- Turns a rubber track belt round at the front of a crawler, under spring tension.
- The belt's inner face runs 84 from the axle's centre. Two rows of guide teeth, 20 high, leave a lane of 26 between them, centred on the wheel. Pockets for the sprocket's teeth, 24 wide and 35 long, lie in this lane, one every 64.
- Axle: 25 diameter, fixed in a fork whose legs are 84 apart, with a 1.5 thrust washer at each leg.
- Each end takes a plain bush (28 outside, 15 deep, flange 35 × 1.5) and a lip seal (40 × 7).
- Radial load: 9 kN when a stone drives the spring to its stop. Speed: 26 rpm.
- Sand and corrosive liquor all round it.
- 60 a year.

Only the lane between the guide teeth is free, so the belt runs on a single rim of 168 diameter and 22 width, with 2 mm clear on each side. Its edges are chamfered by 2, which leaves 18 to bear, and the pockets take 35 of every 64 of the belt. At 9 kN the lands between them press on the rim with 9000/(168 × 18) × 64/29 = 6.6 MPa, which the belt's maker has to confirm for its rubber.

The bushes and seals need more length than the rim has. A hub of 56 diameter spreads to 80, which leaves 1 of end float between the washers. It stays well inside the tips of the teeth, which reach in to a radius of 64. Each end is recessed 40 × 9 for flange and seal.

Six holes of 24 through the web take out 6 × π × 12² × 22 mm³, about 0.5 kg, and let sludge through.

A casting would need turning at rim, hub and bore as well, so the wheel is turned from a slug of 316 and its web is drilled.

CAD program (build123d, mm):

```python
"""Idler."""

import math
from functools import cache
from build123d import *

LEAD = 1  # lead-in chamfer
BUSH = {20: (23, 16.5, 30, 1.5), 25: (28, 16.5, 35, 1.5), 30: (34, 26, 42, 2)}  # outside, length, flange, its thickness
LIP_SEAL = {20: (35, 7), 25: (40, 7), 50: (72, 8)}  # DIN 3760: outside, width
WHEEL_R = 84
IDLER_W, IDLER_RIM, IDLER_HUB, IDLER_AXLE = 80, 22, 56, 25
SEAL_RECESS = 9
IDLER_HOLE, IDLER_PCD = 24, 108


def polar(radius, angle, centre=(0, 0)):
    return centre[0] + radius * math.cos(math.radians(angle)), centre[1] + radius * math.sin(math.radians(angle))


def ring_of(pcd, count, start=0):
    return [polar(pcd / 2, start + 360 * k / count) for k in range(count)]


def turned(*corners):
    """A half section in the XZ plane, from corners (diameter, z) or (diameter, z, chamfer)."""
    points, out = [Vector(c[0] / 2, c[1]) for c in corners], []
    for k, (p, c) in enumerate(zip(points, corners)):
        out += [p + (points[(k + step) % len(points)] - p).normalized() * c[2] for step in (-1, 1)] if len(c) > 2 else [p]
    return Face(Wire.make_polygon([(p.X, 0, p.Y) for p in out]))


def wheel_bore(axle, end):
    """Corners of a wheel's bore from z = end to -end: a bush and a lip seal at each end, with grease between."""
    half = [(LIP_SEAL[axle][0], end, 0.5), (LIP_SEAL[axle][0], end - SEAL_RECESS), (BUSH[axle][0], end - SEAL_RECESS, 0.5)]
    return [*half, *((c[0], -c[1], *c[2:]) for c in reversed(half))]


@cache
def make_idler():
    hub, rim = IDLER_W / 2, IDLER_RIM / 2
    with BuildPart() as idler:
        revolve(turned((IDLER_HUB, -hub, LEAD), (IDLER_HUB, -rim, 3), (2 * WHEEL_R, -rim, 2), (2 * WHEEL_R, rim, 2), (IDLER_HUB, rim, 3), (IDLER_HUB, hub, LEAD), *wheel_bore(IDLER_AXLE, hub)), Axis.Z)
        with Locations(*ring_of(IDLER_PCD, 6)):
            Hole(IDLER_HOLE / 2)
    return idler.part


result = make_idler()
```
